This piece holds a robot's screen head on its mast. Heights are from the floor, depths from the mast's back face.

The mast's top is at 1,163. Its back has M5 threads at 1,075 and 1,145, in the middle and 40 to each side; the middle ones also hold a cover. Leads come out at 1,110, 20 left of the middle. The head's flat back, 120 wide, leans rearward 20 degrees and passes 26 ahead of the mast's back at 1,243. From that point, measured up the slope, it has M4 threads at -22 and +12, 35 to each side, and its leads enter at -20. Each lead opening needs a 24 mm grommet hole.

A hand may press the screen's top edge with 100 N, 118 mm above the head's centre. The cover leaves 104 width and 28 behind the mast. 1,500 a year.

One strip of sheet can run up the mast's back, lean forward over its top and turn up behind the head. That takes two bends, and laser cutting and folding need no tool of their own.

The press at the screen's top bends the lower knee with about 17.5 N m. A strip 100 wide and 4 thick sees 66 MPa there. The weakest place is the upper row of mast screws, where three holes leave 83.5 mm of width: 20 N m gives 90 MPa. S355 has ample reserve, and I want it, because people will lean on the screen.

The strip leaves the mast at 1,172, just above its top, slopes forward at 60 degrees from upright, then turns 80 degrees on to the head's back. The bends have 8 mm inside radius. Both 24 mm holes take grommets, so no lead rubs on an edge. It is zinc plated.

The part in CadQuery (millimetres):

```python
"""Neck bracket. The origin lies on the floor, 199 behind the mast's back face; -Y is forward and +X is left."""

import math
import cadquery as cq

GROMMET = 24
COLUMN = (160, 52)
COLUMN_Y = 225
LAND_XS = (-40, 0, 40)
MAST_BACK = -COLUMN_Y + COLUMN[1] / 2
NECK_LEAD = (20, 1110)
HEAD_AT, HEAD_LEAN = (0, -272, 1260), 20
HEAD_DEPTH = 50
HEAD_MOUNT = [(35, -22), (-35, -22), (35, 12), (-35, 12)]
HEAD_LEAD = (0, -20)
NECK_W, NECK_T, NECK_R, NECK_Z, NECK_KNEE, NECK_SLOPE = 100, 4, 8, 1062, 1172, 60
NECK_ZS = (1075, 1145)
CLEAR = {3: 3.4, 4: 4.5, 5: 5.5, 6: 6.6, 8: 9}
HEAD = cq.Location(HEAD_AT, (1, 0, 0), 90 - HEAD_LEAN)


def tan(degrees):
    return math.tan(math.radians(degrees))


def bent_sheet(line, t, r, w):
    """A sheet t thick and w wide whose middle follows line (y, z), with bends of inside radius r."""
    points = [cq.Vector(*p) for p in line]
    ways = [(b - a).normalized() for a, b in zip(points, points[1:])]
    sides = []
    for side in (1, -1):
        corners = []
        for point, before, after in zip(points, ways[:1] + ways, ways + ways[-1:]):
            at = point + cq.Vector(-before.y - after.y, before.x + after.x) * (side * t / 2 / (1 + before.dot(after)))
            turn = side * before.cross(after).z
            corners.append((at.x, at.y, 0 if before is after else r if turn > 0 else r + t))
        sides += corners[::side]
    sheet = cq.Workplane("YZ").polyline([c[:2] for c in sides]).close().extrude(w / 2, both=True)
    for y, z, radius in sides:
        if radius:
            sheet = sheet.edges(cq.selectors.NearestToPointSelector((0, y, z))).fillet(radius)
    return sheet


def drills(plane, points, d, depth):
    """Holes that enter through the plane."""
    return cq.Workplane(plane).pushPoints(points).circle(d / 2).extrude(-depth)


NECK_SCREWS = [(x, z) for z in NECK_ZS for x in (LAND_XS[2], -LAND_XS[2])]
NECK_COVER_SCREWS = [(0, z) for z in NECK_ZS]


def on_head_back(v, out=0):
    """(y, z) of the point v up the flat of the head's back, and out behind it."""
    return (HEAD * cq.Location((0, v, -HEAD_DEPTH - out))).toTuple()[0][1:]


def neck_line():
    """The middle of the neck bracket's sheet: up the mast, forward over its top, and up the back of the head."""
    y, (top_y, top_z) = MAST_BACK + NECK_T / 2, on_head_back(25, NECK_T / 2)
    rise = (y - top_y + (top_z - NECK_KNEE) * tan(HEAD_LEAN)) / (tan(NECK_SLOPE) + tan(HEAD_LEAN))
    return [(y, NECK_Z), (y, NECK_KNEE), (y - rise * tan(NECK_SLOPE), NECK_KNEE + rise), (top_y, top_z)]


def make_neck_bracket():
    seat = cq.Plane(HEAD * cq.Location((0, 0, -HEAD_DEPTH)))
    back = cq.Plane.named("XZ", origin=(0, MAST_BACK, 0))
    return (
        bent_sheet(neck_line(), NECK_T, NECK_R, NECK_W)
        .cut(drills(back, NECK_SCREWS + NECK_COVER_SCREWS, CLEAR[5], NECK_T))
        .cut(drills(back, [NECK_LEAD], GROMMET, NECK_T))
        .cut(drills(seat, HEAD_MOUNT, CLEAR[4], NECK_T))
        .cut(drills(seat, [HEAD_LEAD], GROMMET, NECK_T))
    )


result = make_neck_bracket()
```
